A ring magnet with eight poles, 21.6 mm outside, 16 mm bore and 36 mm long, has to be carried on a ball screw's shaft as the rotor of a servo motor, 2,000 a year. The shaft's seat is 7.98 mm across and runs 49 mm from a 10 mm shoulder to the next bearing; the magnet starts 3 mm from that shoulder, and a flat 0.5 mm deep and 5 mm long is centred 42.5 mm from it. Motor torque peaks at 0.95 N m at up to 3,000 rpm, a crash can load the shaft joint with twice that, and the finished rotor must pass through a 22.6 mm stator bore.

Between magnet and shaft there is a 4 mm gap to fill, and it should carry the magnet's flux from pole to pole, so the sleeve is steel. All its faces are round, and turning cuts bore and magnet seat in one chucking, which keeps the magnet central in its air gap.

The sleeve is 46 mm long: a 3 mm rim, 36 mm under the magnet and a 7 mm hub, ending 3 mm short of the bearing. The 19 mm rim sets the magnet's place and still passes the stator. The seat is 15.96 mm, which leaves 0.02 mm a side for adhesive.

Both joints are bonded. At the shaft a crash makes 1.9 N m / 4 mm / (π × 8 × 46 mm²) = 0.4 MPa, very little for an adhesive. An M3 set screw in the hub bears on the flat, beyond the magnet, and fixes the sleeve's angle.

The part in FreeCAD (millimetres):

```python
"""Rotor sleeve."""

import FreeCAD as App
import Part
from FreeCAD import Vector

LEAD_IN, EDGE = 0.5, 0.3
SLIP = 0.02  # room for adhesive under the magnet, a side, taken off the sleeve
ROTOR_SEAT_D = 8
STATOR_MID_AT = 232
STACK_L = 36
SLEEVE_D = 16
SLEEVE_HUB_L = 7
SLEEVE_RIM_D, SLEEVE_RIM_L = 19, 3
STATOR_AT = STATOR_MID_AT - STACK_L / 2
SLEEVE_AT = STATOR_AT - SLEEVE_RIM_L
SLEEVE_L = SLEEVE_RIM_L + STACK_L + SLEEVE_HUB_L
SLEEVE_SCREW_AT = SLEEVE_AT + SLEEVE_L - SLEEVE_HUB_L / 2
PLUS_Y = Vector(0, 1, 0)


def half_section(*corners):
    """The face that is revolved about Z, from (diameter, z) corners; a third number chamfers that corner."""
    points = []
    for before, (d, z, *size), after in zip(corners[-1:] + corners[:-1], corners, corners[1:] + corners[:1]):
        here = Vector(d / 2, 0, z)
        points += [here + (Vector(p[0] / 2, 0, p[1]) - here).normalize() * size[0] for p in (before, after)] if size else [here]
    return Part.Face(Part.makePolygon(points + points[:1]))


sleeve = half_section((ROTOR_SEAT_D, 0, EDGE), (SLEEVE_RIM_D, 0, EDGE), (SLEEVE_RIM_D, SLEEVE_RIM_L), (SLEEVE_D - 2 * SLIP, SLEEVE_RIM_L),
                      (SLEEVE_D - 2 * SLIP, SLEEVE_L, LEAD_IN), (ROTOR_SEAT_D, SLEEVE_L, EDGE)).revolve(Vector(0, 0, 0), Vector(0, 0, 1), 360)
sleeve = sleeve.cut(Part.makeCylinder(3 / 2, SLEEVE_D / 2, Vector(0, 0, SLEEVE_SCREW_AT - SLEEVE_AT), PLUS_Y))

result = sleeve
Part.show(result)
```
